A sprue picker's drive is housed under a sheet-steel cover, 1.5 mm thick and 340 mm wide, whose section runs from 14 to 162 mm above the base's underside with 45 mm outer shoulder radii, and this part closes its front end. A push rod link, up to 20 mm across, passes out through it at 103 mm height and sweeps from 34 to 57 mm to one side of the centre line, and the cover must lift straight up with the link in place. It carries no load except handling, stays in view, and 300 are made a year.

The link must pass, and the cover must lift over it, so the opening has to run out through the bottom edge. That makes the part an arch.

It is cut by laser from 1.5 mm DC01, the same sheet thickness as the cover, so the two weld evenly. The outline follows the cover's section exactly, with 45 mm shoulders, and the seam is ground flush before both are painted together.

The opening is 212 mm wide and reaches 128 mm height. The link's top is at about 113 mm, so 15 mm stay free above it, and about 40 mm beside it at its widest sweep. A 34 mm band remains across the top and a 64 mm leg on each side, enough to keep the cover's end square when it is lifted off. The opening's upper corners have 2 mm radii.

The model, in FreeCAD:

```python
"""Cover front, drawn lying flat: y is the height above the base's underside, and x = 0 is the cover's centre line."""

import FreeCAD as App
import Part
from FreeCAD import Vector

COVER_HALF = 170
COVER_LOW = 14
COVER_TOP = 162
COVER_R = 45
COVER_T = 1.5
OPENING_HALF, OPENING_TOP = 106, 128


def upright_edges(shape, y):
    """The edges through the sheet's thickness at height y."""
    return [e for e in shape.Edges
            if abs(e.CenterOfMass.y - y) < 1e-3 and abs(e.CenterOfMass.z - COVER_T / 2) < 1e-3]


corners = [(-COVER_HALF, COVER_LOW), (-OPENING_HALF, COVER_LOW), (-OPENING_HALF, OPENING_TOP), (OPENING_HALF, OPENING_TOP), (OPENING_HALF, COVER_LOW),
           (COVER_HALF, COVER_LOW), (COVER_HALF, COVER_TOP), (-COVER_HALF, COVER_TOP)]
outline = Part.makePolygon([Vector(x, y, 0) for x, y in corners + corners[:1]])
part = Part.Face(outline).extrude(Vector(0, 0, COVER_T))
part = part.makeFillet(2, upright_edges(part, OPENING_TOP))
part = part.makeFillet(COVER_R, upright_edges(part, COVER_TOP))

result = part
Part.show(result)
```
